The main rotor shaft of a 45 kg unmanned helicopter turns at 1,100 rpm, carries up to 62 N m and lifts up to 900 N.

Heights from its lower end:
- 0 to 12 mm: ball bearing 6004, bore 20 mm, pressed on.
- 43 to 71 mm: two freewheels, bore 20 mm, which drive the shaft through a low 6 × 4 × 25 mm key centred at 57 mm. The upward lift must enter their inner rings from below.
- 133 to 145 mm: second 6004 bearing, slid on from above.
- 192 to 230 mm: a swashplate ball, bore 20 mm, slides up and down.
- 255 to 305 mm: rotor hub, bore 20 mm, with two M5 cross bolts at 275 and 289 mm.

Everything above the lower bearing goes on from the top. Weight matters. We build 30 a year.

The fits ask for a hard, accurate 20 mm shaft, so I turn it from heavy 42CrMo4 tube, then harden and grind it. An 11 mm bore removes 30 % of the section where it does least.

Between lower bearing and freewheels stands a collar of 26 mm. Its upper face pushes the freewheels upward and so passes on the lift.

The ground diameters step down toward the top, so each part slides freely to its place: 20.01 mm for the pressed bearing, 19.99 mm for freewheels and upper bearing, 19.96 mm for swashplate and hub.

At 62 N m the plain tube sees 43 MPa. Two 5.1 mm cross-holes take the hub's bolts; a hole can raise the stress fourfold, to about 170 MPa, which is modest for this steel. The keyway is 2.5 mm deep and leaves 2 mm of wall, enough for about 80 MPa of shear there.

The part in CadQuery (millimetres):

```python
"""Mast. z is the height in the aircraft: the shaft's lower end lies at z = 503."""

import cadquery as cq

LEAD_IN = 0.5  # chamfer on the lower end
PRESS = 0.02
FRAME_TOP = 500
PULLEY_FACE = 24
PULLEY_HUB = 30
STAGE_Z = (520, 552)  # where the pulleys' teeth begin in the two belt stages; the freewheels sit in the upper stage's large pulley
DECK_T = 12
SEAT = 9
SEAT_Z = FRAME_TOP + DECK_T - SEAT
MAST_KEY = (6, 25, 4)
MAST_D, MAST_BORE, MAST_COLLAR, MAST_TOP, MAST_SLIP = 20, 11, 26, 808, 0.04
FREEWHEEL = (20, 47, 14)
FREEWHEEL_Z = STAGE_Z[1] + PULLEY_FACE - PULLEY_HUB
MAST_KEY_Z = FREEWHEEL_Z + FREEWHEEL[2]
MAST_KEY_FLOOR = MAST_D / 2 - 2.5
TOWER_BEARING_Z = 636
BEARINGS = {6004: (20, 42, 12), 6002: (15, 32, 9), 6902: (15, 28, 7), 6808: (40, 52, 7)}
MAST_BOLTS_Z = (778, 792)


def turn(outer, inner):
    """Revolves about z: outer and inner are (diameter, z) with z rising."""
    points = [(d / 2, z) for d, z in [*outer, *inner[::-1]]]
    return cq.Workplane("XZ").polyline(points).close().revolve(360, (0, 0, 0), (0, 1, 0))


def keyway(key, floor, z):
    """A closed keyway on the +x side of a shaft."""
    return cq.Workplane("YZ", origin=(floor, 0, z)).slot2D(key[1], key[0], 90).extrude(key[2])


SLIDE_Z = TOWER_BEARING_Z + BEARINGS[6004][2] + 2  # above it the mast is eased for the swashplate's ball and the hub
MAST_PROFILE = [(MAST_D - 1, SEAT_Z), (MAST_D + PRESS / 2, SEAT_Z + LEAD_IN), (MAST_D + PRESS / 2, SEAT_Z + BEARINGS[6004][2]), (MAST_COLLAR, SEAT_Z + BEARINGS[6004][2]), (MAST_COLLAR, FREEWHEEL_Z),
                (MAST_D - PRESS / 2, FREEWHEEL_Z), (MAST_D - PRESS / 2, SLIDE_Z), (MAST_D - MAST_SLIP, SLIDE_Z + 1), (MAST_D - MAST_SLIP, MAST_TOP - 1), (MAST_D - MAST_SLIP - 2, MAST_TOP)]

bolts = (
    cq.Workplane("YZ")
    .pushPoints([(0, z) for z in MAST_BOLTS_Z])
    .circle(5.1 / 2)
    .extrude(MAST_D / 2 + 1, both=True)
)

mast = (
    turn(MAST_PROFILE, [(MAST_BORE, SEAT_Z), (MAST_BORE, MAST_TOP)])
    .cut(keyway(MAST_KEY, MAST_KEY_FLOOR, MAST_KEY_Z))
    .cut(bolts)
)

result = mast
```
